When a terminal is part closed, a cable pushed in can slip under the clamp and hold by nothing. Please design the shutter that prevents this. It is fixed to the underside of the moving steel clamp and rises with it by up to 7.5 mm.

Take the screw's axis as datum. The clamp's floor runs from 6 mm inwards to 3 mm outwards; its underside is flat over the middle 4.6 mm of its width and curves up beside that with a 4.5 mm radius. The cable entry, 8 x 8 mm, ends 3.1 mm outwards. With the clamp open, its underside lies 1.8 mm below the entry's lower edge, and 10.7 mm above the pocket's floor. The pocket is 13.7 mm wide. In two of every eight pockets a step 5 mm high runs along one side of the floor, its face 5.1 mm from the axis.

Two ribs, 2 mm to each side of the axis and ending 1 mm outwards of it, stop the opening clamp by bearing on your part. The clamp is case-hardened and zinc plated. 400,000 a year.

The height follows from the clamp's travel. Fully raised, the clamp's underside is 7.5 − 1.8 = 5.7 mm above the entry's lower edge. A 6.5 mm apron therefore still overlaps that edge by 0.8 mm, and when open it stays clear of the pocket's floor.

It carries little load, so 0.6 mm DC01 strip is enough, sheared and bent once. The foot is 8 mm long and lies flat under the clamp, where laser spots hold it. It also takes the two stop ribs. Welding comes before hardening and plating, so both parts go through furnace and bath together. The case must be kept to 0.15 mm: at 0.3 mm from each side the strip would be hard right through, and the apron could snap off.

The apron is 9 mm wide and covers the 8 mm entry by 0.5 mm at each side. A width of 10 mm would be too much for the pockets with a step: when open, the apron hangs 0.8 mm below the step's top, and would have only 0.1 mm beside it, which shearing, welding and the clamp's play can use up. It would then land on the step and keep the clamp from opening fully. At 9 mm the apron passes the step with 0.6 mm to spare. Its face is flush with the end of the clamp's floor, 0.1 mm from the entry, so no cable gets past it. A single fine strand still can slip in above the foot: beside its flat middle the clamp's underside curves away, by 0.3 mm at the entry's edge. The bend has a 0.6 mm inner radius, equal to the strip's thickness.

CAD program (FreeCAD, mm):

```python
"""Wire guard. An apron under the clamp, which shuts the entry below it as it rises."""

import math

import FreeCAD as App
import Part
from FreeCAD import Vector

CAGE_OUT = 3
GUARD_W, GUARD_L, GUARD_H, GUARD_T = 9, 8, 6.5, 0.6

t, y = GUARD_T, CAGE_OUT
x = -GUARD_W / 2

# the bend's inner and outer arcs turn about the same centre
bend = Vector(x, y - 2 * t, -2 * t)
diagonal = Vector(0, math.sqrt(0.5), math.sqrt(0.5))

a = Vector(x, y - GUARD_L, 0)
b = Vector(x, y - GUARD_L, -t)
c = bend + Vector(0, 0, t)
d = bend + Vector(0, t, 0)
e = Vector(x, y - t, -GUARD_H)
f = Vector(x, y, -GUARD_H)
g = bend + Vector(0, 2 * t, 0)
h = bend + Vector(0, 0, 2 * t)

strip = Part.Wire([
    Part.LineSegment(a, b).toShape(),
    Part.LineSegment(b, c).toShape(),
    Part.Arc(c, bend + diagonal * t, d).toShape(),
    Part.LineSegment(d, e).toShape(),
    Part.LineSegment(e, f).toShape(),
    Part.LineSegment(f, g).toShape(),
    Part.Arc(g, bend + diagonal * (2 * t), h).toShape(),
    Part.LineSegment(h, a).toShape(),
])
guard = Part.Face(strip).extrude(Vector(GUARD_W, 0, 0))

result = guard
Part.show(result)
```
